This part lines the hole in a drone's left wing that a stabilised camera unit slides up into. In mm: x outboard from the centreline, y aft from the spinner's tip, z up from the chord plane.

The lower skin is open from x 90 to 170, and from the leading-edge guard back to y 226.5. The guard's tongues reach 11 mm behind the edge (y = 51 + 0.32x) below and 23 mm above. The spar's face is y 225; the battery bay ends at x 87.

The unit's belly plate takes M2 screws at (107, 101.5), (153, 116), (95.5, 220) and (164.5, 220). Its bulkhead, y 211 to 213, is 65.4 wide about x 130 up to z 0.5, and 53 wide from there to z 13.5. Up to 300 g hangs 55 mm ahead of it; at 5 g the thin plate must not carry that moment alone. The rounded camera housing starts at y 119.5. Leads leave inboard, near y 210. One per aircraft, 100 a year.

The unit's overhang is the real problem: 0.3 kg × 49 m/s² × 55 mm is 0.8 N m, trying to tip the bulkhead forward. I give the bulkhead's shoulders two ledges to lean on, with upright faces at y 211 from z −3.5 to 0.5. About 12 mm above the plate, that is some 34 N on each. Below each face a ramp leads the shoulder in as the unit slides up.

The ledges belong to a 1.2 mm wall that encloses the unit on three sides and reaches the upper skin, so the load spreads into the wing. Only in front, from about x 134 to 160, does it stop at z 3, to clear the guard's upper tongue; the outboard side runs full height at its ledge. The inboard side is open from z 1 to 14 right above its ledge, for the leads, so that ledge's load goes into the wall below and around the opening. The wall stands 33.2 mm either side of x 130, half a millimetre clear of the bulkhead, and is rounded in front like the housing.

A flange bonds inside the lower skin and carries four posts with M2 inserts. It is cut back for the guard's tongues and ends at the spar. The inboard wall has a window for the leads. Sintered PA12 makes flange, wall and ledges in one piece, to the skin's curve.

CAD program (CadQuery, mm):

```python
"""Camera well."""

import math
import cadquery as cq

SPAN = 810
FIN_T = 2
HALF = SPAN / 2 - FIN_T
APEX, SWEEP = 51, 0.32                          # leading edge: y on the centreline, and its run aft for each mm of span
HINGE_Y, HINGE_TOP, HINGE_LOW = 376, 2, -7.3
HINGE_Z, HINGE_R = (HINGE_TOP + HINGE_LOW) / 2, (HINGE_TOP - HINGE_LOW) / 2
CROWN = (58, 32)                                # fullness of the upper surface at root and tip
BELLY = (46, 24)                                # fullness of the lower surface at root and tip
SKIN = 1.0
GLUE = 0.08
WALL = 1.2
LEAD_IN = 0.3
INSIDE, LEDGE = SKIN + GLUE, 2.3                # depths under the surface of what is bonded in, and of its inner face
GUARD_X = (43, 365)
GUARD_STEP = 3
TONGUE_LOW = 11
TONGUE_TOP = 23
SPAR_Y = 225
BAY_X = 84
CAMERA_AT = (130, 148, -11.5)
CAMERA_BAY = (90, 170, 226.5)
CAMERA_SCREWS = [(107, 101.5), (153, 116), (95.5, 220), (164.5, 220)]
COLLAR_Y = (38.5, 65)
BULKHEAD_T = 2
WELL_HALF = 33.2
SHOULDER_Z = 12
REST_W, REST_PROFILE = 3.5, [(0, 0), (0, -4), (-2, -10), (-3.5, -10), (-3.5, 0)]   # each ledge has a ramp that leads its shoulder in
HANDS = (1, -1)


def polar(r, degrees):
    return r * math.cos(math.radians(degrees)), r * math.sin(math.radians(degrees))


def block(x0, x1, y0, y1, z0=-60, z1=60):
    return cq.Workplane(origin=(x0, y0, z0)).box(x1 - x0, y1 - y0, z1 - z0, centered=False)


def lead(x):
    return APEX + SWEEP * abs(x)


def contour(x, u, side, inset=0):
    """A point of the reflexed section, upper (side 1) or lower (-1); u squared is its share of the way from nose to hinge."""
    root, tip = CROWN if side > 0 else BELLY
    depth, nose = root + (tip - root) * abs(x) / HALF, lead(x)

    def point(u):
        s = u * u
        camber = 1 + 0.8 * s - 1.3 * s * s if side > 0 else 1 - 0.75 * s
        half = side * (depth * u * (1 - s) * camber + HINGE_R * s)
        return cq.Vector(x, nose + (HINGE_Y - nose) * s, HINGE_Z * s + half)

    way = (point(u + 1e-4) - point(u - 1e-4)).normalized()
    return point(u) + cq.Vector(0, way.z, -way.y) * (side * inset)


def surface(x, y, side):
    """Height of the upper or lower surface."""
    low, high = 0.02, 1.05
    for _ in range(30):
        u = (low + high) / 2
        low, high = (u, high) if contour(x, u, side).y < y else (low, u)
    return contour(x, u, side).z


def curve(x, side, inset, start=0.12):
    steps = [start + (1 - start) * k / 14 for k in range(15)]
    return cq.Edge.makeSpline([contour(x, u, side, inset) for u in steps], parameters=steps)


def closed(first, second):
    """Two curves from nose to tail, joined at the nose and at the tail."""
    return cq.Wire.assembleEdges([
        first,
        cq.Edge.makeLine(first.endPoint(), second.endPoint()),
        second,
        cq.Edge.makeLine(second.startPoint(), first.startPoint()),
    ])


STATIONS = (-GUARD_X[1] - 1, 0, GUARD_X[1] + 1)


def wing(inset):
    sections = [closed(curve(x, 1, inset), curve(x, -1, inset)) for x in STATIONS]
    return cq.Workplane(obj=cq.Solid.makeLoft(sections, True))


def beyond(inset, side):
    """All that lies further in than that layer of one surface."""
    def outline(x):
        edge = curve(x, side, inset)
        ends = [cq.Vector(x, p.y, -side * 50) for p in (edge.startPoint(), edge.endPoint())]
        return closed(edge, cq.Edge.makeLine(*ends))
    return cq.Workplane(obj=cq.Solid.makeLoft([outline(x) for x in STATIONS], True))


def nose_zone(x0, x1, low, top, step=GUARD_STEP):
    """The strip along the leading edge: low wide underneath, top wide above."""
    def strip(back, z0):
        outline = [(x, lead(x) + dy) for x, dy in ((x0, -15), (x1, -15), (x1, back), (x0, back))]
        return cq.Workplane(origin=(0, 0, z0)).polyline(outline).close().extrude(30 - z0)
    return strip(low, -30).union(strip(top, step))


def seat_level(x, y):
    return max(surface(x + dx, y + dy, -1) for dx, dy in (polar(2.3, a) for a in range(0, 360, 90))) + 2.8


def pod_opening(half, front, rear, wall=0):
    cx, cy, _ = CAMERA_AT
    outline = block(cx - half - wall, cx + half + wall, cy - front - wall, rear + wall)
    return outline.edges("|Z and <Y").fillet(half - 15 + wall)


cx, cy, cz = CAMERA_AT

# A flange inside the lower skin, and a wall round its opening that reaches the upper skin
part = (
    wing(INSIDE)
    .intersect(block(BAY_X + 3.2, CAMERA_BAY[1] + 5, 80, SPAR_Y - GLUE))
    .cut(pod_opening(WELL_HALF, 31, 240))
    .cut(beyond(LEDGE, -1).cut(pod_opening(WELL_HALF, 31, 240, WALL)))
)

# Screw posts
post_zone = beyond(INSIDE + 0.3, -1)
for x, y in CAMERA_SCREWS:
    z = seat_level(x, y)
    seat = cq.Workplane(origin=(x, y, z))
    post = cq.Workplane(origin=(x, y, z + 5)).circle(9.4 / 2).extrude(-14)
    part = (
        part.union(post.intersect(post_zone))
        .cut(seat.circle(7.2 / 2).extrude(-10))
        .cut(seat.circle(3 / 2).extrude(5.5))                                  # M2 heat-set insert
        .cut(cq.Workplane(obj=cq.Solid.makeCone(
            3 / 2 + LEAD_IN, 3 / 2 - LEAD_IN, 2 * LEAD_IN, cq.Vector(x, y, z), cq.Vector(0, 0, 1))))
    )

for hand in HANDS:
    rest = (
        cq.Workplane("YZ", origin=(cx + hand * WELL_HALF, cy + COLLAR_Y[1] - BULKHEAD_T, cz + SHOULDER_Z))
        .polyline(REST_PROFILE).close()
        .extrude(-hand * REST_W)
    )
    part = part.union(rest)

result = (
    part.cut(nose_zone(80, 180, TONGUE_LOW + GLUE, TONGUE_TOP + GLUE))
    .cut(block(80, 180, SPAR_Y - GLUE, 240, -30, 30))
    .cut(block(94, 99, 196, 222, 1, 14))
)
```
